Where an 8 mm shaft leaves a housing, a ring has to keep dust and light splashes from the ball bearing behind it. The shaft swings 180 degrees to and fro, three cycles a second. The ring is pushed in from outside, over the shaft, into a seat 11 mm across and 2 mm deep; at the seat's floor is a groove 11.8 mm across and 0.7 mm wide, and a 9.5 mm hole leads on to the bearing. A little compressed air may weep past the inner seals, and must get out without pushing the ring off. Each actuator has two, so 40,000 are needed a year, for 0 to 60 °C.

TPU is soft enough to snap in and wears well on a moving shaft, and a ring this small moulds in one piece.

A bead 11.9 mm across and 0.6 mm high snaps into the groove. Above it the rim is 11.2 mm across, so the 11 mm seat squeezes it all round. At 1.8 mm high, the ring stays below the mouth of the seat.

The lip's bore is 7.8 mm, which presses it on the shaft by 0.1 mm all round. It leans outward, so dirt meets a closed edge while air from behind lifts it and escapes. A vee 0.8 mm deep separates lip from rim. Without it the squeezed rim would press the lip hard on the shaft, and stray air would push on the bead instead of opening the lip.

The part in build123d (millimetres):

```python
"""Wiper. The black ring in each boss, which keeps dust and splashes from the bearing and lets stray air out; its bead snaps into a groove."""

from build123d import *

WIPER_SEAT_D = 11
LEAD_IN = 0.3
NOMINAL_D = 8
WIPER_H, WIPER_GRIP, WIPER_LIP_H, WIPER_BACK_R = 1.8, 0.1, 0.5, 4.6
WIPER_RIM_R, WIPER_VEE_R, WIPER_VEE_H = 5, 4.85, 0.8  # a vee between rim and lip frees the lip, which leans outward
BEAD_D, BEAD_H = 11.9, 0.6  # free; the seat draws the bead in with the rim


def section(*points):
    """Half section about Z from (radius, z) points; a third number rounds that corner."""
    with BuildSketch(Plane.XZ) as half:
        Polygon(*[p[:2] for p in points], align=None)
        for r, z, *corner in points:
            if corner:
                fillet(half.vertices().sort_by_distance((r, z, 0))[0], corner[0])
    return half.sketch


outer_r, lip_r = WIPER_SEAT_D / 2 + WIPER_GRIP, NOMINAL_D / 2 - WIPER_GRIP
with BuildPart() as wiper:
    revolve(section((WIPER_BACK_R, 0), (BEAD_D / 2 - LEAD_IN, 0), (BEAD_D / 2, LEAD_IN), (BEAD_D / 2, BEAD_H), (outer_r, BEAD_H),
                    (outer_r, WIPER_H), (WIPER_RIM_R, WIPER_H), (WIPER_VEE_R, WIPER_H - WIPER_VEE_H), (lip_r + WIPER_LIP_H, WIPER_H),
                    (lip_r, WIPER_H), (lip_r, WIPER_H - WIPER_LIP_H), (WIPER_BACK_R - WIPER_GRIP, LEAD_IN)), Axis.Z)

result = wiper.part
```
